Background: in a toy's walking linkage, this arm swings on a fixed post and guides an elbow joint. Distances run outward from the face on which the post stands.

Requirements:
- Post: clear polycarbonate, 4.2 mm diameter at the face and 4.0 mm at its end, 8.95 mm out, where a 5.8 mm washer head closes it.
- Elbow: 20 mm from the post, a steel pin of 2.6 mm. Other links fill it up to 6.4; the space from 6.45 to 10.35 is free for this part, and the pin's head begins at 10.4.
- Swing about 65°, 155 times a minute, without lubricant.
- Design load 17 N along the arm, for a leg held by a child; about 3 N in normal walking.
- The arm is in plain view and should look clear.
- It must not wobble sideways, as it helps to keep the legs upright.
- 800,000 a year.

Sideways wobble is play divided by bearing length, so I use nearly the whole post: a hub 8.65 mm long, with 0.15 mm free at each end. Its bore tapers with the post and keeps 0.15 mm of play all along. The taper is also the mould's draft.

The elbow eye fills its free space, 3.9 mm long, with a 2.68 mm bore on the steel pin. The two eyes want the bar at slightly different levels, so it steps outward by 0.65 mm between 4 and 16 mm from the post.

The bar is 4.2 × 2.8 mm. At 17 N the direct stress is about 1.5 MPa, so stiffness and looks set the section, not strength. Everything can be drawn along the pivot axes, which suits a simple mould.

Clear polycarbonate gives the look. Running dry on a post of the same plastic is its weak point; loads of about 3 N make it plausible, but wear must be tested.

The model, in build123d:

```python
"""Outer rocker. The post's axis is z, outward; z = 0 lies 0.4 mm out from the face on which the post stands."""

import math
from functools import cache
from itertools import pairwise
from build123d import *

CRANK = 8
LINK = 2.5 * CRANK
BANK_X = {"inner": 13.4, "outer": 27.4}  # inner face of each bank; the layers below count from there
ROCKER_LAYER = (6.05, 9.95)
BAR_W = 4.2
ROCKER_T = 2.8
BAR_SETBACK = 0.1
ROCKER_JOGGLE = (4, 16)
EYE_D = 6
ROCKER_HUB = {"inner": (7.2, -0.25, 11.05), "outer": (6.6, -0.25, 8.4)}  # diameter, from, to
PIN_D = 2.6
PIVOT_PLAY = 0.15
PIN_PLAY = 0.08
LEAD = 0.3  # lead-in chamfer
DRAFT = 1
FRAME_X = (24.6, 27)
POSTS = {"inner": (13, 4.6, 25.8, 4.4), "outer": (FRAME_X[1], 4.2, 35.95, 4)}  # on the case and on the side frame: from x and diameter, to x and diameter
ARM = 3.4


def slope(height, degrees=DRAFT):
    return abs(height) * math.tan(math.radians(degrees))


def outline(points):
    """A flat face through the points, facing +z."""
    area = sum(a[0] * b[1] - a[1] * b[0] for a, b in zip(points, [*points[1:], points[0]]))
    return Face(Wire.make_polygon(points if area > 0 else points[::-1]))


def turned(*profile):
    """A solid of revolution about z from (radius, z) points."""
    with BuildPart() as part:
        revolve(Plane.XZ * outline(profile), axis=Axis.Z)
    return part.part


def barrel(d, z0, z1, waist):
    """A boss with draft both ways from its widest plane, and broken edges."""
    r0, r1, edge = d / 2 - slope(waist - z0), d / 2 - slope(z1 - waist), 0.2
    return turned((0, z0), (r0 - edge, z0), (r0, z0 + edge), (d / 2, waist), (r1, z1 - edge), (r1 - edge, z1), (0, z1))


def bore(d0, z0, d1, z1, blind=False, lead=LEAD):
    """A hole from z0 to z1, with a lead-in at each mouth."""
    step = math.copysign(lead, z1 - z0)
    end = [(d1 / 2, z1)] if blind else [(d1 / 2, z1 - step), (d1 / 2 + lead, z1)]
    return turned((0, z0), (d0 / 2 + lead, z0), (d0 / 2, z0 + step), *end, (0, z1))


def strut_blocks(points, wide=ARM, deep=ARM, edge=0.7, keel=0):
    """The corners of a strut's straights and bends; the keel adds depth below."""
    points = [Vector(p) for p in points]
    ways = [(b - a).normalized() for a, b in pairwise(points)]
    bends = [0, *[(max(wide, deep) / 2 + keel) * math.tan(math.radians(a.get_angle(b) / 2)) + 0.15 for a, b in pairwise(ways)], 0]
    section = [(i * (wide / 2 - u), j * (deep / 2 - v) - keel * (j < 0)) for i in (1, -1) for j in (1, -1) for u, v in ((0, edge), (edge, 0))]
    rings = []
    for (a, b), way, (start, end) in zip(pairwise(points), ways, pairwise(bends)):
        across = Vector(0, 0, 1).cross(way).normalized() if abs(way.Z) < 0.999 else Vector(1, 0, 0)
        rings += [[centre + across * u + way.cross(across) * v for u, v in section] for centre in (a + way * start, b - way * end)]
    return [a + b for a, b in pairwise(rings)]


def strut(points, wide, deep, edge):
    """A bar with chamfered edges and upright sides along a bent line."""
    with BuildPart() as part:
        add([ConvexPolyhedron(block, mode=Mode.PRIVATE) for block in strut_blocks(points, wide, deep, edge)])
    return part.part


def post_d(bank, x):
    x0, d0, x1, d1 = POSTS[bank]
    return d0 + (d1 - d0) * (x - x0) / (x1 - x0)


HUB_Z, ROCKER_Z = ROCKER_HUB["outer"][2] - BAR_SETBACK - ROCKER_T / 2, ROCKER_LAYER[0] + BAR_SETBACK + ROCKER_T / 2
ROCKER_LINE = [(0, 0, HUB_Z), (ROCKER_JOGGLE[0], 0, HUB_Z), (ROCKER_JOGGLE[1], 0, ROCKER_Z), (LINK, 0, ROCKER_Z)]


def link_bar(points, thick):
    return strut(points, BAR_W, thick, 0.4)


def pin_eye(layer):
    return bore(PIN_D + PIN_PLAY, layer[1], PIN_D + PIN_PLAY, layer[0], blind=True)


def rocker(bank):
    d, start, end = ROCKER_HUB[bank]
    with BuildPart() as link:
        add(link_bar(ROCKER_LINE, ROCKER_T))
        add(barrel(d, start, end, HUB_Z))
        add(Pos(LINK, 0) * barrel(EYE_D, *ROCKER_LAYER, ROCKER_Z))
        add(bore(post_d(bank, BANK_X[bank] + start) + PIVOT_PLAY, start, post_d(bank, BANK_X[bank] + end) + PIVOT_PLAY, end, blind=True), mode=Mode.SUBTRACT)
        add(Pos(LINK, 0) * pin_eye(ROCKER_LAYER), mode=Mode.SUBTRACT)
    return link.part


@cache
def make_outer_rocker():
    return rocker("outer")


result = make_outer_rocker()
```
